The head of an animatronic figure sways about an upright pin. This part holds the pin's bearings on the steel deck below.

- Two sealed 6002 ball bearings, 15 × 32 × 9 mm. A spacer 20 mm across and 22 mm long stands between their inner rings, and a nut clamps the stack.
- The deck is 8 mm thick, with a 38.4 mm hole on the pin's axis. Three M5 threads lie on a 55 mm circle, 120° apart. The deck's nose round them has a radius of 36 mm.
- The head's frame passes 51 mm above the deck.
- The head weighs about 3 kg, centred up to 100 mm ahead of the pin, and sways ±10°.
- Tightening the nut must not load the balls.
- 12 a year.

Both bearing seats must share one axis, so they are bored in one turned piece of aluminium 6061-T6. It is 40 mm long with a seat at each end, which puts the bearings' centres 31 mm apart. The head's 2.9 N m then loads each with about 95 N, very little for a 6002.

Between the seats the bore narrows to 28 mm. That leaves a 2 mm shoulder for each outer ring and clears the spacer. The lower seat is 9.2 mm deep and the upper 9 mm, so the shoulders are 21.8 mm apart. The 22 mm spacer is longer, so the nut clamps the inner rings on it and the balls stay free.

Outside, a 38 mm pilot, 3 mm long, centres the housing in the deck. A 68 mm flange, 6 mm thick, stays within the deck's nose and takes three 5.5 mm holes. The 42 mm barrel leaves 5 mm of wall round the upper bearing.

The model, in OpenSCAD:

```openscad
// Neck housing, upright on the pin's axis. Z = 0 is the pilot's lower end, 3 mm below the deck's top.

$fn = 96;
eps = 0.01;

CLEAR_5 = 5.5;  // clearance hole, M5
LEAD_IN = 0.5;
RACE_PRESS = 0.01;  // light, to leave the bearings their play
NECK_FLOAT = 0.2;
NECK_RACE_D = 32;
NECK_RACE_T = 9;
HOUSING_D = 42;
HOUSING_LENGTH = 40;
HOUSING_PILOT = 38;
HOUSING_PILOT_T = 3;
HOUSING_FLANGE = 68;
HOUSING_FLANGE_T = 6;
HOUSING_BORE = 28;
HOUSING_PCD = 55;

HOUSING_SEAT_R = (NECK_RACE_D - RACE_PRESS) / 2;
HOUSING_SHOULDER = HOUSING_PILOT_T + HOUSING_FLANGE_T;

HOUSING_OUTSIDE = [
    [HOUSING_PILOT / 2 - LEAD_IN, 0],
    [HOUSING_PILOT / 2, LEAD_IN],
    [HOUSING_PILOT / 2, HOUSING_PILOT_T],
    [HOUSING_FLANGE / 2, HOUSING_PILOT_T],
    [HOUSING_FLANGE / 2, HOUSING_SHOULDER],
    [HOUSING_D / 2, HOUSING_SHOULDER],
    [HOUSING_D / 2, HOUSING_LENGTH]
];

// The mouth of a bearing seat, from the housing's end inwards.
function housing_mouth(seat_depth) = [
    [HOUSING_SEAT_R + LEAD_IN, 0],
    [HOUSING_SEAT_R, LEAD_IN],
    [HOUSING_SEAT_R, seat_depth],
    [HOUSING_BORE / 2, seat_depth]
];

upper_mouth = housing_mouth(NECK_RACE_T);
lower_mouth = housing_mouth(NECK_RACE_T + NECK_FLOAT);

HOUSING = concat(
    HOUSING_OUTSIDE,
    [for (p = upper_mouth) [p[0], HOUSING_LENGTH - p[1]]],
    [for (i = [len(lower_mouth) - 1 : -1 : 0]) lower_mouth[i]]
);

module housing_screw_holes() {
    for (turn = [60, 180, 300])
        rotate([0, 0, turn])
            translate([HOUSING_PCD / 2, 0, HOUSING_PILOT_T - eps])
                cylinder(d = CLEAR_5, h = HOUSING_FLANGE_T + 2 * eps);
}

difference() {
    rotate_extrude()
        polygon(HOUSING);
    housing_screw_holes();
}
```
